A battery cabinet needs a front cover that one person lifts off by hand. From the middle of the box's lower front edge, x across and z up in mm: the box is 599.6 wide and 399.5 high. It has M4 nuts in its top at x ±200, 10 behind the front edge, and takes an M8 thumb screw from the front at x 0, z 42, in a tab whose face stands 2.1 in front of that edge and stops the cover. The cover carries an instrument panel of 388 × 126 centred at x -49, z 311, held by M3 screws at x -235, -79 and 137, z 256 and 366. Behind the panel, a lamp board of 34 × 112 at x -210, a gauge body of 59 × 55 at x -142 and a socket with a 36 mm nut at x -47 must pass through. One is built this year, for indoor use.

A shallow pan slips over the box and hides its edges. It is laser-cut from 1.9 mm DC01 and bent, with four returns to 22 mm depth. The corners stay open, which saves welding and grinding on a single piece.

Outside it measures 609.6 × 406.4 mm. The top return lies on the box and takes the two M4 screws; the sides and bottom clear it by about 3 mm, so the pan goes on without scraping. The thumb screw has a 9 mm hole.

One window of 360 × 96 mm passes gauge and socket and leaves a rim behind the panel for six pressed-in M3 nuts. The lamp board is taller than that, so the window is stretched to 116 mm over a width of 38 mm there, 2 mm clear all round. The panel covers the whole cut-out.

The part in CadQuery (millimetres):

```python
"""Left door. The origin is the middle of the pan's own lower front edge, 5 below and 4 in front of the box's. +Y leads into the box, Z is up."""

import cadquery as cq

GA14 = 1.9
CLEAR = {3: 3.4, 4: 4.5, 5: 5.5, 6: 6.6, 8: 9, 10: 11, 12: 13.5, 16: 17.5, 20: 22}
CLINCH = {3: (4.2, 6.3, 1.5), 4: (5.4, 7.9, 2)}  # self-clinching nuts: hole, body, height
SIDES = (1, -1)
CABINET = (609.6, 250, 406.4)
DOOR_DEEP = 22
DOOR_SCREW_X = 200
DOOR_SCREW_Y = 14
KNOB_Z = 47
PANEL, PANEL_Z, PANEL_XS, PANEL_BOLTS = (388, 126), 316, {1: -12, -1: -49}, (372, 110)
LAMP_X = -161
PANEL_BOARD = (34, 112)


def corners(w, h):
    return [(a * w / 2, b * h / 2) for a in SIDES for b in SIDES]


def bent_section(plane, width, deep, t):
    """Sheet of thickness t bent into a U, with the brake's inner radius."""
    x, inner, outer = width / 2, t, 2 * t
    return (
        cq.Workplane(plane)
        .moveTo(-x, deep)
        .lineTo(-x, outer)
        .tangentArcPoint((outer, -outer))
        .lineTo(x - outer, 0)
        .tangentArcPoint((outer, outer))
        .lineTo(x, deep)
        .lineTo(x - t, deep)
        .lineTo(x - t, outer)
        .tangentArcPoint((-inner, -inner))
        .lineTo(-x + outer, t)
        .tangentArcPoint((-inner, inner))
        .lineTo(-x + t, deep)
        .close()
    )


def enclosure_door(size):
    """A pan with four returns, open at the corners."""
    t, (w, _, h) = GA14, size
    corner = 2 * t + 0.6
    across = cq.Plane(origin=(0, 0, corner), xDir=(1, 0, 0), normal=(0, 0, 1))
    upright = cq.Plane(origin=(0, 0, h / 2), xDir=(0, 0, 1), normal=(-1, 0, 0))
    sides = bent_section(across, w, DOOR_DEEP, t).extrude(h - 2 * corner)
    ends = bent_section(upright, h, DOOR_DEEP, t).extrude(w / 2 - corner, both=True)
    return sides.union(ends)


def window(w, h, r, x):
    """A rounded opening's piece of the door's front."""
    return (
        cq.Workplane("XZ", origin=(x, 0, PANEL_Z))
        .rect(w, h)
        .extrude(-GA14)
        .edges("|Y")
        .fillet(r)
    )


DOOR_SCREWS = [(s * DOOR_SCREW_X, DOOR_SCREW_Y) for s in SIDES]
PANEL_HOLES = corners(*PANEL_BOLTS) + [(-30, s * PANEL_BOLTS[1] / 2) for s in SIDES]
side = -1

openings = window(PANEL[0] - 28, PANEL[1] - 30, 4, PANEL_XS[side]).union(
    window(PANEL_BOARD[0] + 4, PANEL_BOARD[1] + 4, 2, PANEL_XS[side] + LAMP_X)
)

door = (
    enclosure_door(CABINET)
    .copyWorkplane(cq.Workplane("XY", origin=(0, 0, CABINET[2])))
    .pushPoints(DOOR_SCREWS)
    .circle(CLEAR[4] / 2)
    .cutBlind(-GA14)
    .copyWorkplane(cq.Workplane("XZ"))
    .pushPoints([(0, KNOB_Z)])
    .circle(CLEAR[8] / 2)
    .cutBlind(-GA14)
    .cut(openings)
    .copyWorkplane(cq.Workplane("XZ"))
    .pushPoints([(PANEL_XS[side] + x, PANEL_Z + z) for x, z in PANEL_HOLES])
    .circle(CLINCH[3][0] / 2)
    .cutBlind(-GA14)
)

result = door
```
